Upper skin of a cargo drone's level frame. Datum: frame centre; x across, y fore and aft, mm. M5 screws below: side beams (±217; ±56, ±100, ±311), cross members (±123; 0, −125, ±252), spars (±37.8; ±275, ±360, ±440), posts (±200; ±156, ±220) and (±179; ±311, ±349). Arm roots, centred (±209, ±422) and turned 13°: six M5 on a 40 x 50 grid, two 8 mm dowels 36 apart on a diagonal. Spars: 6 mm dowels at y ±298, ±400. Above: M4 for trays (±100; −288, −178, 273, 383), bridge (±168; −22, 98) and (±70; −58, 134), receivers (0; −470, 512); M3 for hub (±43; 8, 68), (±72; 20). Passing through: sockets 46 x 30 (±74; −89.5, 184.5), flat looms 140 wide (0; −20, 96), receiver leads (20; −460), (−20; 502), the side beams' ears for shackles, 9.5 across and 55 fore and aft (±217; 0), and the spars, 9.5 thick, which rise from y ±470 outward. Peak thrust puts 10 kN in-plane at each root. Used outdoors; 100 a year.

The deck works as the upper flange of a box, so the 10 kN at the arm roots sets its thickness. In 3.04 mm sheet, two 8 mm dowels bear with 206 MPa, and four 6 mm dowels at a pair of spars with 137 MPa. 6061-T6 carries that.

Laser cutting suits one flat piece with many openings at 100 a year. The dowel holes are not cut. They are reamed through deck and frame together, so both have exactly the same spacing and share the load.

The M3 threads are cut straight into the sheet, which holds six pitches. M4 screws need more, so they get 5.4 mm seats for clinch nuts. Edge notches clear the side beams' ears, and a tongue between the spars reaches each receiver. Eight windows with 12 mm corners take out weight between the screw lines.

CAD program (build123d, mm):

```python
"""Top deck. The origin lies on its underside, 33 above the frame's centre, and z points up."""

import math
from functools import cache
from itertools import product as grid
from typing import NamedTuple
from build123d import *

SIDES = (1, -1)
PITCH = {3: 0.5, 4: 0.7, 5: 0.8, 6: 1, 8: 1.25, 16: 1.5}
CLEAR = {3: 3.4, 4: 4.5, 5: 5.5, 6: 6.6, 8: 9}
CLINCH_HOLE = {4: 5.4, 6: 8.7}  # seats of self-clinching nuts


def sin(degrees):
    return math.sin(math.radians(degrees))


def cos(degrees):
    return math.cos(math.radians(degrees))


WHEELBASE = 2565
SIDE_BEARING = 29.5  # of the four side rotors from the cross axis
SIDE_SWEEP, SIDE_CANT, SIDE_ARM = 13, 18, 835  # the last from the hinge pin to the rotor axis
DIHEDRAL, DIHEDRAL_Y = 7, 400  # nose and tail arms rise from this point of the frame's middle plane
CENTRE_BLOCK_AT, CENTRE_HINGE_AT = 192, 343  # along the arm from that point
CENTRE_ARM = (WHEELBASE / 2 - DIHEDRAL_Y) / cos(DIHEDRAL) - CENTRE_HINGE_AT
MID, GAP = 753, 66  # middle plane above the floor, and clear height between the decks
FLOOR = MID - GAP / 2
DECK_T, BAR_T, DECK_HALF = 3.04, 9.53, 225
DECK_EDGE = [(DECK_HALF, 376), (249, 390), (231, 470)]
TOP_TIP = [(178, 470), (172, 506), (98, 558)]
BEAM_X = 217
WINDOW_R = 4
BEAM_SCREWS_Y = (-100, -56, 56, 100)
CROSS_Y, CROSS_HALF = (-252, -125, 125, 252), BEAM_X - BAR_T / 2
CROSS_SCREW_X = 123
SPAR_X, SPAR_KNEE = GAP / 2 + BAR_T / 2, 470  # two spars carry each centre arm
SPAR_SCREWS_TOP, SPAR_SCREWS_BOTTOM = (275, 360, 440), (275, 360, 440, 520)
SPAR_DOWEL_D, SPAR_DOWELS = 6, (298, 400)  # four in each deck take a centre arm's 10 kN of shear, at 137 MPa in the sheet
STANDOFF_X = 200
STANDOFF_Y = (156, 220)
DECK_SCREW = 5
BLOCK_SCREWS = list(grid((-10, -30, -50), (-25, 25)))
DOWEL_D = 8
DOWEL_FIT = 0.02
SIDE_DOWELS = [(-20, 15), (-40, -15)]
BARREL_L = 66
FLANGE_SCREW = 19
LEG_X, LEG_Y = BEAM_X - FLANGE_SCREW, 330
PACK_L = 235
PACK_Y = (-240, 335)
TRAY_SCREWS = list(grid((-100, 100), (-55, 55)))
LATCH_GAP = 14
TRAY_Y = (PACK_Y[0] + LATCH_GAP / 2, PACK_Y[1] - LATCH_GAP / 2)
BRIDGE_Y = 38
BRIDGE_SCREWS = [*grid((-168, 168), (-60, 60)), *grid((-70, 70), (-96, 96))]
ANCHOR_Y = 0
ANCHOR_NOTCH = 31
SPLITTER_IN = 30
BOSS_SIZE = (46, 30)
INLET_X = 74
INLET_Y = -3
DAMPERS, HUB_SCREWS = list(grid((-43, 43), (-30, 30))), [(-72, -18), (72, -18)]
LEAD_SLOT_Y = 58
LEAD_SLOT = (152, 8)
GNSS_Y = {-1: -470, 1: 512}
GNSS_LEAD = (20, 10)
MAST_TAB = (30, 522)  # the top deck reaches out between the spars
GROMMET_HOLE = 9.5


class Drilled(NamedTuple):
    """A hole from `at` along a direction. Tapped holes are drawn at their thread's major diameter."""
    at: tuple
    along: tuple
    d: float
    depth: float
    kind: str = "plain"  # plain, blind, reamed (through), seated (reamed blind), tapped (blind) or threaded (through)
    sink: float = 0  # diameter of a 90 degree countersink


UP, DOWN = (0, 0, 1), (0, 0, -1)


def core_depth(hole):
    """A blind thread's core is drilled three pitches deeper."""
    return hole.depth + 3 * PITCH[hole.d] if hole.kind == "tapped" else hole.depth


def drill(holes):
    """Cuts the holes from the part being built."""
    tools = []
    for hole in holes:
        mouth = Plane(hole.at, z_dir=hole.along)
        tools.append(Solid.make_cylinder(hole.d / 2, hole.depth, mouth))
        if hole.kind == "tapped":
            tools.append(Solid.make_cylinder((hole.d - PITCH[hole.d]) / 2, core_depth(hole), mouth))
        if hole.sink:
            tools.append(Solid.make_cone(hole.sink / 2, hole.d / 2, (hole.sink - hole.d) / 2, mouth))
    add(tools, mode=Mode.SUBTRACT)


def window(xs, ys, radius=WINDOW_R):
    """Cuts a rounded opening from the sketch being drawn."""
    with Locations((sum(xs) / 2, sum(ys) / 2)):
        RectangleRounded(abs(xs[1] - xs[0]), abs(ys[1] - ys[0]), radius, mode=Mode.SUBTRACT)


def pierce(points, d):
    """Cuts round holes from the sketch being drawn."""
    with Locations(*[tuple(p)[:2] for p in points]):
        Circle(d / 2, mode=Mode.SUBTRACT)


def both_sides(half):
    """An outline from its half at +x."""
    return [*half, *[(-x, y) for x, y in reversed(half)]]


def spot(frame, x=0, y=0, z=0):
    return (frame * Pos(x, y, z)).position


class Arm(NamedTuple):
    name: str
    base: Location  # on the tube's axis in the hinge pin's plane, x outward and z up
    hinge: Location
    block: Location
    length: float
    end: int  # -1 at the nose, 1 at the tail
    side: int

    @property
    def pod(self):
        return self.base * Pos(self.length, 0, 0)


def side_arm(name, side, end, pin_side, block_roll):
    """The front pair folds back and up, the rear pair forward and down."""
    out = Vector(side * cos(SIDE_SWEEP), end * sin(SIDE_SWEEP), 0)
    rotor = Vector(side * WHEELBASE / 2 * cos(SIDE_BEARING), end * WHEELBASE / 2 * sin(SIDE_BEARING), MID)
    base = Location(Plane(rotor - out * SIDE_ARM, out, UP))
    return Arm(name, base, base * Rot(X=pin_side), base * Pos(-BARREL_L, 0, 0) * Rot(X=block_roll), SIDE_ARM, end, side)


def centre_arm(name, end):
    """Nose and tail arms fold down; their joint is fitted the other way round, with the sleeve on a stub."""
    start = Location(Plane((0, end * DIHEDRAL_Y, MID), (0, end * cos(DIHEDRAL), sin(DIHEDRAL)), (0, -end * sin(DIHEDRAL), cos(DIHEDRAL))))
    base = start * Pos(CENTRE_HINGE_AT, 0, 0)
    return Arm(name, base, base * Rot(X=270) * Rot(Y=180), start * Pos(CENTRE_BLOCK_AT, 0, 0) * Rot(X=90), CENTRE_ARM, end, 0)


ARMS = [centre_arm("nose", -1), side_arm("front left", 1, -1, SIDE_CANT, 0), side_arm("rear left", 1, 1, 180 + SIDE_CANT, 180),
        centre_arm("tail", 1), side_arm("rear right", -1, 1, -SIDE_CANT, 180), side_arm("front right", -1, -1, 180 - SIDE_CANT, 0)]
SIDE_ARMS = [arm for arm in ARMS if arm.side]


def flange_screws(side, end):
    """The first goes into the side beam, the others into standoffs."""
    return [(side * (LEG_X + a * FLANGE_SCREW), end * (LEG_Y + b * FLANGE_SCREW)) for a, b in ((1, -1), (-1, -1), (-1, 1))]


STANDOFFS = [*[(s * STANDOFF_X, e * y) for s, e, y in grid(SIDES, SIDES, STANDOFF_Y)], *[p for s, e in grid(SIDES, SIDES) for p in flange_screws(s, e)[1:]]]


def splitter_frame(end):
    """On the bottom deck, y toward that end of the aircraft."""
    return Pos(0, PACK_Y[end > 0] - end * (PACK_L / 2 + SPLITTER_IN), FLOOR) * Rot(Z=180 * (end < 0))


def deck_screws(top):
    """Screws that hold a deck to beams, cross members, spars, standoffs and root blocks. The bridge's rear foot takes the place of two."""
    points = [(s * BEAM_X, y) for s, y in grid(SIDES, BEAM_SCREWS_Y)]
    points += [(s * CROSS_SCREW_X, y) for s, y in grid(SIDES, (*CROSS_Y, ANCHOR_Y)) if not (top and y == CROSS_Y[2])]
    points += [(s * SPAR_X, e * y) for s, e, y in grid(SIDES, SIDES, SPAR_SCREWS_TOP if top else SPAR_SCREWS_BOTTOM)]
    points += [tuple(spot(arm.block, x, y))[:2] for arm in SIDE_ARMS for x, y in BLOCK_SCREWS]
    if top:
        return points + STANDOFFS + [flange_screws(s, e)[0] for s, e in grid(SIDES, SIDES)]
    return points + STANDOFFS[:8]


def dowel_hole(at, d, thickness):
    return Drilled(at, DOWN, d + DOWEL_FIT, thickness, "reamed")


SPAR_DOWEL_PLACES = [(s * SPAR_X, e * y) for s, e, y in grid(SIDES, SIDES, SPAR_DOWELS)]


def side_dowel_places(arm):
    return [tuple(spot(arm.block, x, y))[:2] for x, y in SIDE_DOWELS]


def deck_dowel_holes():
    return [*[dowel_hole((x, y, DECK_T), DOWEL_D, DECK_T) for arm in SIDE_ARMS for x, y in side_dowel_places(arm)],
            *[dowel_hole((x, y, DECK_T), SPAR_DOWEL_D, DECK_T) for x, y in SPAR_DOWEL_PLACES]]


def deck_outline(tip):
    half = [*[(x, -y) for x, y in reversed(DECK_EDGE + tip)], *DECK_EDGE, *tip]
    with BuildSketch() as outline:
        Polygon(*both_sides(half), align=None)
        fillet(outline.vertices(), WINDOW_R)
    return outline.sketch


def tray_screws():
    return [(x, centre + y) for centre in TRAY_Y for x, y in TRAY_SCREWS]


def bridge_screws():
    return [(x, BRIDGE_Y + y) for x, y in BRIDGE_SCREWS]


def top_clinch_nuts():
    return tray_screws() + bridge_screws() + [(0, y) for y in GNSS_Y.values()]


def gnss_lead(end):
    """Where a receiver's lead passes the top deck."""
    return -end * GNSS_LEAD[0], GNSS_Y[end] - end * GNSS_LEAD[1]


def top_deck_holes():
    return [*[Drilled((x, BRIDGE_Y + y, DECK_T), DOWN, 3, DECK_T, "threaded") for x, y in DAMPERS + HUB_SCREWS],
            *[Drilled((x, y, DECK_T), DOWN, CLINCH_HOLE[4], DECK_T) for x, y in top_clinch_nuts()]]


@cache
def top_deck_blank():
    notch, root = SPAR_X + BAR_T / 2 + 8, SPAR_KNEE - 6
    with BuildSketch() as deck:
        add(deck_outline([*TOP_TIP, (notch, TOP_TIP[-1][1]), (notch, root), (MAST_TAB[0], root), MAST_TAB]))
        pierce(deck_screws(True), CLEAR[DECK_SCREW])
        pierce([gnss_lead(e) for e in SIDES], GROMMET_HOLE)
        with Locations(*[tuple(spot(splitter_frame(e), s * INLET_X, INLET_Y))[:2] for s, e in grid(SIDES, SIDES)]):
            RectangleRounded(BOSS_SIZE[0] + 1, BOSS_SIZE[1] + 1, WINDOW_R, mode=Mode.SUBTRACT)
        with Locations((0, BRIDGE_Y)):
            with GridLocations(0, 2 * LEAD_SLOT_Y, 1, 2):
                SlotOverall(*LEAD_SLOT, mode=Mode.SUBTRACT)
        for s in SIDES:
            window((s * (CROSS_HALF - 1), s * (DECK_HALF + 10)), (ANCHOR_Y - ANCHOR_NOTCH, ANCHOR_Y + ANCHOR_NOTCH), 2)
        for s, e in grid(SIDES, SIDES):  # lightening
            window((s * 124, s * 184), (e * 148, e * 234), 12)
            window((s * 116, s * 164), (e * 272, e * 356), 12)
    return deck.sketch


with BuildPart() as deck:
    extrude(top_deck_blank(), DECK_T)
    drill(top_deck_holes() + deck_dowel_holes())

result = deck.part
```
